We need the link between a robot's shoulder roll drive and its upper-arm twist drive, 200 a year. Both axes cross at the datum; roll runs fore and aft, twist runs down the arm.

The roll output faces forward, 37.5 mm ahead: a 16 mm pilot, six M4 threads on a 31.5 mm circle with two of them level, and a 3 mm dowel 15.75 mm above the axis. The twist output faces up, 56 mm below: a flange 38 mm across, a 12 mm pilot, four M4 threads on a 23 mm circle at 45°, and a 3 mm dowel 11.5 mm ahead.

The roll drive's fixed mounting ring, 86 mm across, lies 31 to 36 mm ahead, and the part swings round it from -20° to 120°. A thin cap goes on the front with four M4 screws, at ±7.5 mm, 27 and 41 mm below the roll axis.

Expect up to 117 N m about either level axis.

Two output faces at right angles call for an L: an upright disc on the roll drive, and a shelf that reaches back under it to the twist drive. Milled in one piece from 7075-T6, it has no joint at the loaded corner.

The disc is 10 mm thick with a 44 mm radius, and narrows downward to 56 mm at the shelf's underside. The shelf's top lies 45 mm below the roll axis, 2 mm clear of the fixed ring, and its underside meets the twist output at 56. That leaves 11 mm of thickness. Where the shelf leaves the twist flange it is 47 mm wide, so 117 N m bends it at 117,000 / (47 × 11² / 6) = 123 MPa.

A 4.5 mm fillet eases the inside corner. It still passes the ring with 0.6 mm to spare.

All drive screws are countersunk, so no heads stand up under the roll drive or the cap. The cap's four threads are blind. Two sets of small holes follow the disc's rim.

The model, in CadQuery:

```python
"""Shoulder disc. On the roll drive's output; its shelf carries the upper arm."""

import math
import cadquery as cq

M4_CLEARANCE = 4.5  # ISO 273
M4_PITCH = 0.7
M4_SUNK_HEAD = 8.96  # ISO10642
ARM_NOSE = 5
ARM_PILOT_D = 16
ARM_OUTPUT_CIRCLE = 31.5
ANKLE_PILOT_D = 12
ANKLE_OUTPUT_CIRCLE = 23
DOWEL_D = 3
OUTPUT_PROUD = 1.5
ROLL_SEAT_Y = -31
DISC_R = 44
DISC_T = 10
TWIST_FACE = -56
TWIST_SHELF_T = 11
SHELF_FILLET = 4.5
HUB_CAP_T = 3
HUB_CAP_SCREW_L = 8


def belt(workplane, radius, half_width, level):
    """The outline of a belt laid round a wheel at the origin and two sharp corners at (+-half_width, level)."""
    angle = math.atan2(level, half_width) + math.acos(radius / math.hypot(half_width, level))
    u, v = radius * math.cos(angle), radius * math.sin(angle)
    return (
        workplane.moveTo(-half_width, level)
        .lineTo(half_width, level)
        .lineTo(u, v)
        .threePointArc((0, radius), (-u, v))
        .close()
    )


back = ROLL_SEAT_Y - ARM_NOSE - OUTPUT_PROUD
DISC_FRONT = back - DISC_T
top = TWIST_FACE + TWIST_SHELF_T

# The shelf, with a fillet that rises to the disc
room = (
    cq.Workplane("XY", origin=(0, back, top))
    .box(120, 100, 45, centered=(True, False, False))
    .edges("|X").edges("<Y").edges("<Z")
    .fillet(SHELF_FILLET)
)
shelf = (
    belt(cq.Workplane("XY", origin=(0, 0, TWIST_FACE)), 21, 26, back)
    .extrude(TWIST_SHELF_T + SHELF_FILLET)
    .cut(room)
)

disc = (
    belt(cq.Workplane("XZ", origin=(0, back, 0)), DISC_R, 28, TWIST_FACE)
    .extrude(DISC_T)
    .union(shelf)
)

# Holes from the disc's front: rim, roll drive's output, hub cap
disc = (
    disc.copyWorkplane(cq.Workplane("XZ", origin=(0, DISC_FRONT, 0)))
    .polarArray(DISC_R - 7, 0, 180, 4)
    .hole(5.5)
    .polarArray(DISC_R - 7, -30, 240, 5)
    .hole(2.5)
    .pushPoints([(0, 0)])
    .hole(ARM_PILOT_D)
    .pushPoints([(0, ARM_OUTPUT_CIRCLE / 2)])
    .hole(DOWEL_D)
    .polarArray(ARM_OUTPUT_CIRCLE / 2, 0, 360, 6)
    .cskHole(M4_CLEARANCE, M4_SUNK_HEAD, 90)
    .pushPoints([(u, v) for u in (-7.5, 7.5) for v in (-27, -41)])
    .hole(4, HUB_CAP_SCREW_L + 3 * M4_PITCH - HUB_CAP_T)
)

# Holes from the shelf's top: twist drive's output
disc = (
    disc.copyWorkplane(cq.Workplane("XY", origin=(0, 0, top)))
    .pushPoints([(0, 0)])
    .hole(ANKLE_PILOT_D)
    .pushPoints([(0, -ANKLE_OUTPUT_CIRCLE / 2)])
    .hole(DOWEL_D)
    .polarArray(ANKLE_OUTPUT_CIRCLE / 2, 45, 360, 4)
    .cskHole(M4_CLEARANCE, M4_SUNK_HEAD, 90)
)

result = disc
```
